- Carries a round wet pad under a cleaning robot, spins it, and passes water to it. Heights are from the floor, on the spindle's axis.
- Pad: 125 mm across, top face at 5 mm. It clings to a self-adhesive hook tape, 96 mm outside, 56 inside, 0.8 thick.
- Steel spindle: 5 mm hexagon with its foot at 8.2 mm, and 6 mm round from 13.5 mm up. A 5 x 2 mm magnet under the foot holds the disc up.
- To drop the disc, the spindle draws up until a fixed 8 mm tube at 24.2 mm pushes the disc off. Round the tube sits a rubber seal, 12 mm outside, with its face at 24 mm.
- Water drips from a nozzle 56.5 mm from the axis.
- Torque up to 0.48 N m at 165 rpm.
- The disc lifts 10.5 mm, under a floor at 19 mm that has a 14 mm wide opening round the axis. The next mop's axis is 128 mm away.
- Water and cleaning agent; 400,000 a year.

The lift decides the height: 19 less 10.5 leaves 8.5 mm, and only a hub narrower than 14 mm may go higher. So this is a flat ABS moulding, 121 mm across, with its top at 7.7 mm and an 11 mm hub that rises to 12.5, and to 13.2 in a narrower ring.

The hub has a 5.2 mm hexagon socket, 5 deep, which slips easily on and off the spindle. The magnet sits below it in a 5.1 mm seat. To shed the disc, the fixed tube pushes on the hub's ring, 7.6 mm across. They meet after 11 mm, with the disc's top 0.3 mm under the floor and the hub's shoulder 0.5 below the seal. Without the ring, a hub 11 mm wide up to 13 mm would meet the tube only after 11.2 mm, and its rim would press on the seal 0.2 mm before that. The hub's sloping foot is 13 mm across, and enters the floor's opening with 0.7 mm to spare all round. A foot still 14 mm wide at 8.24 mm would strike the opening's edge after 10.76 mm, 0.24 too soon.

Water lands on a moving ring, so 40 slanted pockets lie at 56.5 mm radius, outside the tape. Each is 1.1 mm deep and has a 0.8 mm slot through to the pad.

Underneath, a recess 0.8 mm deep takes the hook tape, and the pad lies flat against the disc. Everything opens up or down, so a two-plate mould makes it.

The model, in CadQuery:

```python
"""Mop disc."""

import math
import cadquery as cq

DISC_D = 121
DISC_STEP_D = 102
PAD_THICK = 5
DISC_HOLES = 40
DISC_HOLE_R = 56.5
HEX_FOOT = 8.2
HUB_SHOULDER = 12.5
HUB_TOP = 13.2
PUSH_RING_D = 7.6  # from shoulder to top; the fixed tube pushes the disc off by this ring, clear of the seal
HOOK_TAPE = (96, 56, 0.8)


def lathe(*profile):
    """A profile of (radius, z) turned about Z."""
    return cq.Workplane("XZ").polyline(profile).close().revolve(360, (0, 0), (0, 1))


rim, step, ring = DISC_D / 2, DISC_STEP_D / 2, PUSH_RING_D / 2
disc = lathe((0, PAD_THICK), (rim, PAD_THICK), (rim - 0.1, 6.6), (rim - 0.8, 7.2), (step + 0.2, 7.2), (step, 7.7), (6.5, 7.7), (5.6, 9), (5.5, HUB_SHOULDER), (ring, HUB_SHOULDER), (ring - 0.05, HUB_TOP), (0, HUB_TOP))  # the hub's foot passes the floor's opening

outline = (
    cq.Sketch()
    .polygon([(-1.8, -2), (1.8, -4.2), (1.8, 2), (-1.8, 4.2), (-1.8, -2)])
    .vertices()
    .fillet(0.5)
)
pocket = cq.Workplane("XY", origin=(0, 0, 7.2)).placeSketch(outline).extrude(6.1 - 7.2, taper=3)
slot = (
    cq.Workplane("XY", origin=(0, 0, PAD_THICK))
    .center(1.1, -0.5)
    .rect(0.8, 3.8)
    .extrude(6.1 - PAD_THICK)
)  # water runs through to the pad
drain = pocket.union(slot).val()
disc = disc.cut(
    cq.Workplane("XY")
    .polarArray(DISC_HOLE_R, 0, 360, DISC_HOLES)
    .eachpoint(lambda loc: drain.moved(loc))
)

disc = disc.cut(
    cq.Workplane("XY", origin=(0, 0, HUB_TOP))
    .polygon(6, 5.2 / math.cos(math.radians(30)))
    .extrude(HEX_FOOT - HUB_TOP, taper=0.5)
)
disc = disc.cut(cq.Workplane("XY", origin=(0, 0, HEX_FOOT)).circle(5.1 / 2).extrude(-2))  # seat of the magnet

outer, inner = HOOK_TAPE[0] / 2 + 0.3, HOOK_TAPE[1] / 2 - 0.3
lean = HOOK_TAPE[2] * math.tan(math.radians(3))
disc = disc.cut(
    lathe(
        (inner, PAD_THICK),
        (outer, PAD_THICK),
        (outer - lean, PAD_THICK + HOOK_TAPE[2]),
        (inner + lean, PAD_THICK + HOOK_TAPE[2]),
    )
)  # for the hook tape

result = disc
```
